Air enters each finger actuator of a glove through this piece, which also anchors the actuator. Heights are from the cloth, lengths from its front face. It snaps into a soft foot with a seat 14.2 × 13.8 mm and a floor at 3 mm; catches on both sides, 10.2 mm long and centred along the seat, reach 0.7 mm inward with their undersides at 4.4 mm, and the cheeks end at 5.8 mm. The actuator is a blown polyethylene tube with its axis at 10 mm. Its cuff, 10 mm outside and 9 mm inside, goes 10.2 mm in from the front. A silicone feed tube, 5 × 3 mm, comes from the rear at 7.5 mm. The joints must stay tight from -70 to +130 kPa, and vacuum pulls the cuff off with up to 6.5 N. We need 100,000 a year.

Polyethylene takes cement badly, so the cuff must be held by its own stretch. I push it over a spigot with three barbs of 9.8 mm, 9% more than its bore. The tip is 8 mm, so it starts easily.

Around the spigot stands a frame 14 mm long, 16 mm wide and 15.5 mm high, with walls of about 1.4 mm. The cuff enters through a 10.6 mm mouth in the front wall. Both sides are open, so the mould halves can form the barbs, and the foot's catches bear on the sill of the opening. Below 6 mm the frame narrows to 13.6 mm to go between the cheeks.

At the rear a barb with a 3.9 mm crest takes the feed tube. Its bore, 2.5 mm below the spigot's axis, still opens into the 6.6 mm bore of the spigot, so no cross drilling is needed. ABS holds these shapes and bonds into the foot; two slides form the bores.

The model, in CadQuery:

```python
"""Root block. A frame that stands in the root foot. The tube's cuff goes through its front wall onto a barbed spigot, which the feed tube's barb opens into.
z is up from the cloth; x points to the front, and its zero lies 3.5 mm behind the front face."""

import cadquery as cq

AIR_Z = 10  # axis above the cloth
CUFF_L = 10.2
DRAFT = 0.7
CLIP_L = 7
CLIP_W = 13.6
CLIP_EDGE = 0.5
FOOT_FLOOR = 3
FOOT_TOP = 5.8
FOOT_PLAY = 0.1
CATCH_Z = 4.3
ROOT_L, ROOT_W, ROOT_TOP, ROOT_WALL = 14, 16, 18.5, 1.4
ROOT_REAR = CLIP_L / 2 - ROOT_L
ROOT_PORT_Z, ROOT_MOUTH = 7.5, 10.6
SPIGOT, SPIGOT_HEAD = (9.2, 9.8, 8, 6.6), 2  # shank, crest, tip and bore; the tip leads into the cuff, and the crests stretch it by 9%
SPIGOT_BARBS, SPIGOT_PITCH, SPIGOT_RAMP, SPIGOT_BACK = 3, 2.5, 1, 0.3  # they hold the cuff against the pull of the vacuum; it is wetted with alcohol to go on
ROOT_WEB = 3  # the width of the spigot's web where it stands on the floor
BARB_L, BARB_HEAD, BARB_LEAD = 7, 3, 0.25
TUBE_BARB = (3.5, 3.9, 3.2, 1.3)  # shank, crest, tip and bore for 5 x 3 tube
TUBE_GAP = 0.5
CUFF_END = CLIP_L / 2 - CUFF_L


def barb(at, way, sizes, sunk=0.0):
    """A hose barb that stands on the point `at` and points along x; its shank reaches `sunk` into what carries it."""
    shank, crest, tip = (d / 2 for d in sizes[:3])
    return (
        cq.Workplane(cq.Plane(origin=at, xDir=(way, 0, 0), normal=(0, 0, 1)))
        .polyline([(-sunk, 0), (BARB_L, 0), (BARB_L, tip - BARB_LEAD), (BARB_L - BARB_LEAD, tip), (BARB_L - BARB_HEAD, crest),
                   (BARB_L - BARB_HEAD - 0.3, shank), (-sunk, shank)])
        .close()
        .revolve(360, (0, 0, 0), (1, 0, 0))
    )


def air_way(at, way, d, length):
    """The bore of a barb, which widens from the point `at` along x with the draft of its pin."""
    return (
        cq.Workplane(cq.Plane(origin=at, xDir=(0, 1, 0), normal=(way, 0, 0)))
        .circle(d / 2)
        .extrude(length, taper=-DRAFT)
    )


SPIGOT_X = CLIP_L / 2 - ROOT_WALL  # its tip

shank, crest, tip, bore = (d / 2 for d in SPIGOT)
inner, web_to = ROOT_REAR + ROOT_WALL, CUFF_END - TUBE_GAP

block = (
    cq.Workplane("XZ", origin=(ROOT_REAR + ROOT_L / 2, 0, (ROOT_TOP + FOOT_FLOOR) / 2))
    .placeSketch(cq.Sketch().rect(ROOT_L, ROOT_TOP - FOOT_FLOOR).vertices().fillet(0.6))
    .extrude(ROOT_W / 2, both=True, taper=DRAFT)
)

# narrowed to go between the cheeks of the foot
cheek = (
    cq.Workplane("YZ")
    .polyline([(CLIP_W / 2 - CLIP_EDGE, FOOT_FLOOR - 0.1), (ROOT_W, FOOT_FLOOR - 0.1), (ROOT_W, FOOT_TOP + 0.3),
               (CLIP_W / 2, FOOT_TOP + FOOT_PLAY), (CLIP_W / 2, FOOT_FLOOR + CLIP_EDGE)])
    .close()
    .extrude(ROOT_L, both=True)
)
block = block.cut(cheek).cut(cheek.mirror("XZ"))

window_z, window_h = (CATCH_Z + ROOT_TOP - ROOT_WALL) / 2, ROOT_TOP - ROOT_WALL - CATCH_Z
window = (  # open to both sides; the catches bear on its sill
    cq.Workplane("XZ", origin=((inner + SPIGOT_X) / 2, 0, window_z))
    .placeSketch(cq.Sketch().rect(SPIGOT_X - inner, window_h).vertices().fillet(0.5))
    .extrude(ROOT_W / 2, both=True, taper=-DRAFT)
)
block = block.cut(window).cut(air_way((SPIGOT_X, 0, AIR_Z), 1, ROOT_MOUTH, ROOT_L))

web_x, web_l, web_h = (inner + web_to - 0.5) / 2, web_to - inner + 0.5, window_h + 0.5
block = block.union(cq.Workplane(origin=(web_x, 0, window_z)).box(web_l, ROOT_WALL, web_h))
block = block.union(cq.Workplane(origin=(web_x, 0, window_z - web_h / 2)).box(web_l, ROOT_WEB, web_h / 2, centered=(True, True, False)))

crests = [SPIGOT_X - SPIGOT_HEAD - k * SPIGOT_PITCH for k in range(SPIGOT_BARBS)]
teeth = [corner for x in crests for corner in ((x + SPIGOT_RAMP, shank), (x, crest), (x - SPIGOT_BACK, shank))]
spigot = (
    cq.Workplane("XY", origin=(0, 0, AIR_Z))
    .polyline([(inner - 0.5, 0), (SPIGOT_X, 0), (SPIGOT_X, tip), *teeth[1:], (inner - 0.5, shank)])
    .close()
    .revolve(360, (0, 0, 0), (1, 0, 0))
)

result = (
    block.union(spigot)
    .union(barb((ROOT_REAR, 0, ROOT_PORT_Z), -1, TUBE_BARB, 0.5))
    .cut(air_way((inner, 0, AIR_Z), 1, 2 * bore, ROOT_L))
    .cut(air_way((inner + 0.5, 0, ROOT_PORT_Z), -1, TUBE_BARB[3], ROOT_L))
)
```
